Mixed process gas, with TEOS vapour at about 115 °C, arrives at a reactor's rear wall through a 1/4 inch tube. The tube is 316L, 6.35 mm outside and 4.55 mm inside. We need the piece that ends the tube and seals it to the wall, yet lets the line come off for service.

Centre everything on the gas hole. The aluminium wall has a 5 mm hole with an O-ring round it, in a groove in the wall from 9.4 to 14.6 mm diameter. Two M4 threads, 15 mm deep, stand 15 mm to the left and right.

A heating sleeve of 22 mm diameter covers the tube and should start right behind your piece, so that no stretch stays cold. Screws must still go in past it. The line runs under vacuum. 12 machines a year, one each.

The joint to the tube is permanent and wetted by the gas, so I weld it and use 316L like the tube. The joint to the wall is the one that opens.

The block is 42 x 24 mm and 12 mm thick, milled in two holdings with the sealing face cut last. The O-ring's groove is in the wall, so this face stays flat. It covers the groove's 14.6 mm with plenty to spare.

A 4.6 mm bore continues the tube's. From the back a 6.5 mm socket, 4 mm deep, locates the tube for welding and leaves 8 mm of metal ahead of it. A socket of the tube's own 6.35 mm would have no clearance: 1/4 inch tube may run 0.13 mm over, to 6.48 mm, which wouldn't go in. At 6.5 mm even that tube enters, with 0.02 mm to spare.

Two 4.5 mm holes match the wall's threads. An M4 cap head is 7 mm across, so its inner edge lies 11.5 mm from the centre. It clears the heating sleeve by 0.5 mm, and the sleeve can butt against the block.

Corner radii of 6 mm finish the outline.

The part in build123d (millimetres):

```python
"""Inlet block."""

from functools import cache
from build123d import *

CLEAR = {3: 3.4, 4: 4.5, 5: 5.5, 6: 6.6, 8: 9, 10: 11}  # clearance holes by thread
MIDDLE = ((0, 0),)
UP = (0, 0, 1)
RIGHTWARD = (1, 0, 0)
REARWARD = (0, 1, 0)
WAYS = {"X": RIGHTWARD, "Y": REARWARD, "Z": UP}


def across(axis, level):
    return {"X": Plane.YZ.offset(level), "Y": Plane.XZ.offset(-level), "Z": Plane.XY.offset(level)}[axis]


def slab(w, h, a, b, at=MIDDLE, axis="Z", r=0, mode=Mode.ADD):
    with BuildSketch(across(axis, a)) as outline:
        with Locations(*at):
            RectangleRounded(w, h, r) if r else Rectangle(w, h)
    extrude(outline.sketch, b - a, dir=WAYS[axis], mode=mode)


def disc(d, a, b, at=MIDDLE, axis="Z", inner=0, mode=Mode.ADD):
    with BuildSketch(across(axis, a)) as outline:
        with Locations(*at):
            Circle(d / 2)
            if inner:
                Circle(inner / 2, mode=Mode.SUBTRACT)
    extrude(outline.sketch, b - a, dir=WAYS[axis], mode=mode)


def bore(d, a, b, at=MIDDLE, axis="Z", inner=0):
    disc(d, a, b, at, axis, inner, Mode.SUBTRACT)


SOCKET = 4
INLET_SCREWS = [(-15, 0), (15, 0)]
GAS_SOCKET = 6.5  # 1/4 inch tube may measure 6.48
GAS_TUBE_BORE = 4.6
INLET_BLOCK_T = 12


@cache
def make_inlet_block():
    with BuildPart() as block:
        slab(42, 24, 0, INLET_BLOCK_T, r=6)
        bore(GAS_TUBE_BORE, 0, INLET_BLOCK_T)
        bore(GAS_SOCKET, INLET_BLOCK_T - SOCKET, INLET_BLOCK_T)
        bore(CLEAR[4], 0, INLET_BLOCK_T, INLET_SCREWS)
    return block.part


result = make_inlet_block()
```
